The outboard end of a track's drive shaft needs its bearing held on a thin side plate.

Datum: the plate's outer face and the shaft's axis. The plate is 3 mm thick, with a 34 mm bore on the axis and four 5.5 mm holes on a 44 mm circle at 45°; M5 screws come through from inside. The bearing is a sealed 6001, 28 mm outside and 8 wide, and its inner face must lie level with the datum. A 16 mm spacer on the shaft passes through the plate to reach its inner ring. Outside, a circlip on the 12 mm shaft sits 8.5 mm from the datum and must be reachable with pliers.

Allow 250 N of radial belt load. The bearing must line up with another in the opposite plate. Solar-panel washing robot: wet and gritty. 200 a year.

A 3 mm plate is too thin to seat an 8 mm bearing, so a turned ring in 6061-T6 carries it. The ring is 56 mm across and 10 mm thick.

Alignment comes from a spigot, 33.97 mm in diameter and 2.5 mm long, which enters the plate's 34 mm bore. The screws only clamp.

The bearing's 28 mm seat is bored from the open side down to the datum. There a shoulder with a 24.5 mm hole stops the outer ring and lets the 16 mm spacer through. The seat is open outward, so the circlip can be fitted after the housing. Over the seat's 28 × 8 mm, 250 N makes 1.1 MPa.

Four M5 threads take the screws from inside; between thread and seat 5.5 mm of metal remains. Anodising protects the rest, with seat and threads masked.

The part in build123d (millimetres):

```python
"""Bearing housing."""

import math
from build123d import *

PILOT_PLAY = 0.03
BEARING_D = 28
HOUSING_D = 56
HOUSING_LONG = 10
SPIGOT_D = 34
SPIGOT_LONG = 2.5
SHOULDER_BORE = 24.5
SPIGOT_FIT = SPIGOT_D - PILOT_PLAY
MOTOR_CIRCLE = 44
MOTOR_HOLES = [(sx * MOTOR_CIRCLE / 2 / math.sqrt(2), sy * MOTOR_CIRCLE / 2 / math.sqrt(2)) for sx, sy in ((1, 1), (-1, 1), (-1, -1), (1, -1))]
LOW = (Align.CENTER, Align.CENTER, Align.MIN)


def half_section(points):
    """Section of a round piece about z, from (diameter, z) corners."""
    with BuildSketch(Plane.XZ) as section:
        Polygon(*[(d / 2, z) for d, z in points], align=None)
    return section.sketch


HOUSING_BORE = [(BEARING_D + 1, HOUSING_LONG), (BEARING_D, HOUSING_LONG - 0.5), (BEARING_D, 0)]
long = HOUSING_LONG
bore = HOUSING_BORE
hole = 5

outside = [(SHOULDER_BORE, -SPIGOT_LONG), (SPIGOT_FIT - 1, -SPIGOT_LONG), (SPIGOT_FIT, 0.5 - SPIGOT_LONG), (SPIGOT_FIT, 0), (HOUSING_D, 0), (HOUSING_D, long - 1), (HOUSING_D - 2, long)]
with BuildPart() as part:
    revolve(half_section(outside + bore + [(SHOULDER_BORE, 0)]), axis=Axis.Z)
    with Locations(*MOTOR_HOLES):
        Cylinder(hole / 2, long, align=LOW, mode=Mode.SUBTRACT)

result = part.part
```
